The handrail of a gait-training stand rises on 32 mm tubes that telescope into square posts, and this part guides the foot of each tube inside its post. The post is 51 mm square inside with 2 mm walls; one wall has a slot 28 mm wide, open at the bottom and closed by a half-round end 18 mm above the centre of the highest bolt hole, and the two walls beside it have facing 6.6 mm holes every 28 mm for an M6 bolt that passes through post, guide and tube and carries the weight. A push on the rail presses the tube sideways with up to 3.8 kN here. It is used indoors, and 20 are needed a year.

The part fills the gap between a round tube and a square post, and must slide when the rail's height is changed. Acetal slides dry on steel and is milled from plate without a mould. The block is 50.4 mm square, 0.3 mm clear of each wall, with a 32.4 mm bore. Over its 33 mm height, 3.8 kN gives only about 3.6 MPa in the bore.

At least 9 mm of acetal remains round the bore, so the block backs the post's walls when the bolt is tightened. A 27.2 mm wide tongue runs in the slot. It lets the block go in only one way round, with its 6.6 mm cross hole facing the holes in the post. The tongue ends 12.5 mm below the block's top: at full height, its square upper corners would meet the slot's round end 9.2 mm before the block reached the highest hole. The 20.5 mm that remain stay below the round. The block must go in with its bare end up, for upside down it would miss that hole.

The part in FreeCAD (millimetres):

```python
"""Slide block."""

import FreeCAD as App
import Part
from FreeCAD import Vector

POST_SLOT = 28
INSERT_SIDE = 50.4
SLIDE_BLOCK = 33
TONGUE_TOP = 4  # above the cross hole; at the post's highest hole, the slot's round end begins here
RAIL_D = 32
CLEAR = {2.5: 2.9, 3: 3.4, 4: 4.5, 5: 5.5, 6: 6.6, 8: 9}
X = Vector(1, 0, 0)

half, tongue = INSERT_SIDE / 2, POST_SLOT / 2 - 0.4
bottom = -SLIDE_BLOCK / 2

block = Part.makeBox(INSERT_SIDE, INSERT_SIDE, SLIDE_BLOCK, Vector(-half, -half, bottom))
block = block.makeFillet(3, [e for e in block.Edges if abs(e.CenterOfMass.z) < 0.01])

# clears the slot's round end; this end goes up
key = Part.makeBox(2 * tongue, 4, TONGUE_TOP - bottom, Vector(-tongue, -half - 4, bottom))
key = key.makeFillet(1, [e for e in key.Edges
                         if e.CenterOfMass.y < -half - 3.99 and abs(e.CenterOfMass.x) > tongue - 0.01])
block = block.fuse(key).removeSplitter()

block = block.cut(Part.makeCylinder((RAIL_D + 0.4) / 2, SLIDE_BLOCK, Vector(0, 0, bottom)))
block = block.cut(Part.makeCylinder(CLEAR[6] / 2, INSERT_SIDE, Vector(-half, 0, 0), X))

result = block
Part.show(result)
```
